The magnets of a servo rotor need an end stop on each side that also offers metal to remove when the 2 kg rotor is balanced, up to 10 g·mm at each end. The stop has to stay tight on a ground steel seat of 24.045 mm at 6000 rpm and 120 °C, bear on iron cores of 38.4 mm diameter, and support the last 3 mm of a thin sleeve with a 44.5 mm bore that is glued over it. It must not short-circuit the magnets beside it; 24,000 a year.

Steel would lead the magnets' flux round the end, so the ring is brass, which is also heavy and drills cleanly. It is a plain ring, turned from hollow bar to waste little metal.

The bore is 24 mm, 0.045 mm under the seat. It is held to JS6 (±0.0065 mm) and the seat to js5 (±0.0045 mm), so the ring is 0.034 to 0.056 mm tight when cold. Heated to 200 °C it grows by about 0.09 mm and slides on. At 120 °C brass has outgrown the steel by some 0.02 mm, so it still grips, by about 0.01 mm at the least.

The outside is 44.3 mm, which leaves 0.1 mm all round for the sleeve's glue. At 6 mm thick it supports the sleeve's 3 mm and leaves depth for drilling: one 5 mm hole, 4 mm deep at 18 mm radius, removes 0.67 g, or 12 g·mm. Chamfers of 0.4 mm lead it onto the shaft and into the sleeve.

The part in CadQuery (millimetres):

```python
"""Balance ring."""

import cadquery as cq

EDGE = 0.4  # chamfer on the edges of the bore and the outside
ROTOR_D = 45
SLEEVE_T = 0.25
SLEEVE_GAP = 0.1
BALANCE_BORE = 24
BALANCE_T = 6
BALANCE_D = ROTOR_D - 2 * SLEEVE_T - 2 * SLEEVE_GAP

result = (
    cq.Workplane("XY")
    .circle(BALANCE_D / 2)
    .circle(BALANCE_BORE / 2)
    .extrude(BALANCE_T)
    .edges("%CIRCLE")
    .chamfer(EDGE)
)
```
